- The top plate of a two-axis positioning table. Fixtures are screwed to it, and work may overhang it.
- Datum: the plane of the carriages' tops, at the middle of the four. x runs toward the motor.
- Carriages: centred at x ±75, y ±101, each 84 long (58 of it steel) and 48 wide, with M6 threads 8 deep on a 35 square. The pair at y −101 guides the plate; its ground side strips lie at y −77, from z 0 to −7.
- A nut block with shim hangs below z 0. It takes four M6 screws at x −50 and −20, y ±37.5, and a 6 mm dowel at x −35, y −37.5, standing 10 mm down.
- Motor and flange reach up to z 16. In a crash the flange comes as near as x 120.
- A bracket passes under the plate at z −2, within y ±43.
- Load: 100 kg, and 2,000 N sideways at the top.
- Oil and chips; 200 a year.

A flat plate that must stay flat suits cast iron, stress relieved, milled and then ground on both faces. At 236 × 250 it just covers the carriages. Its 18 mm thickness puts the work face 2 mm above the motor. With 100 kg at the middle of a 202 mm span it bends by about 0.013 mm.

A crash sets the length: at 240 the plate's end, at x 120, would touch the flange, with nothing left for the castings' tolerances. 236 leaves 2 mm and still covers the carriages' 234.

A ledge 208 long reaches along both guiding carriages' steel bodies. It is 5 deep, so it stays on their 7 mm strips, and a groove at its foot clears the grinding wheel.

All heads are sunk, with 9 mm of iron under them; an M6 × 16 then enters the carriage by 7 of its 8 mm. The outermost counterbores leave only 0.5 mm to the chamfered top edge, which I accept. Four through M6 threads over the carriages' centres take fixtures; their screws must not reach through the plate. The dowel is pressed in, with a 5 mm hole behind it for a drift.

CAD program (FreeCAD, mm):

```python
"""Table."""

import math
import FreeCAD as App
import Part
from FreeCAD import Vector

M5 = 5
M6 = 6
M8 = 8
M10 = 10
CLEARANCE = {M5: 5.5, M6: 6.6, M8: 9, M10: 11}
COUNTERBORE = {M5: 10, M6: 11, M8: 15, M10: 18}
DRILL_POINT = 118
DOWEL_DRILL = 5.8
DOWEL_PRESS = 5.985  # reamed P7 in the piece that keeps the pin: 0.012 to 0.032 tight on m6
DOWEL_PRESSED = 10
KNOCK_OUT = 5  # for a drift, under a pressed pin
LEAD_IN = 0.5
MOUTH = 0.3  # the smaller lead-in, of the dowel's hole
RELIEF_W, RELIEF_DEEP = 2.6, 1  # the groove at a shoulder's foot, in which the grinding wheel runs out
CARRIAGE_W = 48
CARRIAGE_STEEL = 58
CARRIAGE_HOLES = 35
GAUGE = 202  # between the rails
WHEELBASE = 150  # between the carriages of one rail
STAGE_L, STAGE_W = 236, 250  # the length covers the carriages' 234 and stays 2 clear of the flange in a crash
TABLE_T = 18  # puts the work face 2 above the motor and its flange
STAGE_GRIP = 9  # under the screws' heads
LEDGE_L, LEDGE_W, LEDGE_H = WHEELBASE + CARRIAGE_STEEL, 10, 5  # under the plate, for the guiding carriages' ground strips
LEDGE_Y = (CARRIAGE_W - GAUGE) / 2
BLOCK_AT, BLOCK_HOLES = -35, (30, 75)  # the nut block's screws
NUT_AT = -16  # the nut's seat on its block, from the plate's middle


def grid(dx, dy, nx=2, ny=2, x=0):
    return [(x + dx * (i - (nx - 1) / 2), dy * (j - (ny - 1) / 2)) for j in range(ny) for i in range(nx)]


def shifted(points, dx):
    return [(x + dx, y) for x, y in points]


CARRIAGES = grid(WHEELBASE, GAUGE)
CARRIAGE_SCREWS = [(x + u, y + v) for x, y in CARRIAGES for u, v in grid(CARRIAGE_HOLES, CARRIAGE_HOLES)]
BLOCK_SCREWS = grid(*BLOCK_HOLES, x=BLOCK_AT - NUT_AT)
BLOCK_DOWELS = [(BLOCK_AT - NUT_AT, -BLOCK_HOLES[1] / 2)]


def point_length(d):
    return d / 2 / math.tan(math.radians(DRILL_POINT / 2))


def blind_hole(d, deep, pilot, extra, mouth):
    """What a tapped or reamed blind hole takes away: its size to the depth, then the drilled hole with its point."""
    point = point_length(pilot)
    hole = Part.makeCylinder(d / 2, deep, Vector(0, 0, -deep))
    return hole.multiFuse([
        Part.makeCone(d / 2, d / 2 + mouth, mouth, Vector(0, 0, -mouth)),
        Part.makeCylinder(pilot / 2, extra, Vector(0, 0, -deep - extra)),
        Part.makeCone(0, pilot / 2, point, Vector(0, 0, -deep - extra - point)),
    ])


def dowel_seat(plate):
    """The tight hole with a floor that stops the pin, and the drift's way on through the plate."""
    seat = blind_hole(DOWEL_PRESS, DOWEL_PRESSED, DOWEL_DRILL, 1, MOUTH)
    drift = Part.makeCylinder(KNOCK_OUT / 2, plate, Vector(0, 0, -plate))
    return seat.fuse(drift).removeSplitter()


thick = TABLE_T
fixing = M6

seat = dowel_seat(thick)

plate = Part.makeBox(STAGE_L, STAGE_W, thick, Vector(-STAGE_L / 2, -STAGE_W / 2, 0))
plate = plate.makeChamfer(LEAD_IN, [e for e in plate.Edges if e.CenterOfMass.z > thick - 0.01])

ledge = Part.makeBox(LEDGE_L, LEDGE_W, LEDGE_H, Vector(-LEDGE_L / 2, LEDGE_Y, -LEDGE_H))
ledge = ledge.makeChamfer(LEAD_IN, [e for e in ledge.Edges if e.CenterOfMass.z < -LEDGE_H + 0.01])
plate = plate.fuse(ledge).removeSplitter()

end = LEDGE_L / 2 + RELIEF_W
low, middle, high = LEDGE_Y - RELIEF_W, LEDGE_Y - RELIEF_W / 2, LEDGE_Y
relief = Part.Wire([
    Part.LineSegment(Vector(-end, low, 0), Vector(end, low, 0)).toShape(),
    Part.Arc(Vector(end, low, 0), Vector(end + RELIEF_W / 2, middle, 0), Vector(end, high, 0)).toShape(),
    Part.LineSegment(Vector(end, high, 0), Vector(-end, high, 0)).toShape(),
    Part.Arc(Vector(-end, high, 0), Vector(-end - RELIEF_W / 2, middle, 0), Vector(-end, low, 0)).toShape(),
])
plate = plate.cut(Part.Face(relief).extrude(Vector(0, 0, RELIEF_DEEP)))

holes = []
for x, y in CARRIAGE_SCREWS + shifted(BLOCK_SCREWS, NUT_AT):
    holes.append(Part.makeCylinder(CLEARANCE[M6] / 2, thick, Vector(x, y, 0)))
    holes.append(Part.makeCylinder(COUNTERBORE[M6] / 2, thick - STAGE_GRIP, Vector(x, y, STAGE_GRIP)))
for x, y in CARRIAGES:
    holes.append(Part.makeCylinder(fixing / 2, thick, Vector(x, y, 0)))
for x, y in shifted(BLOCK_DOWELS, NUT_AT):
    holes.append(seat.rotated(Vector(0, 0, 0), Vector(1, 0, 0), 180).translated(Vector(x, y, 0)))

result = plate.cut(holes).removeSplitter()
Part.show(result)
```
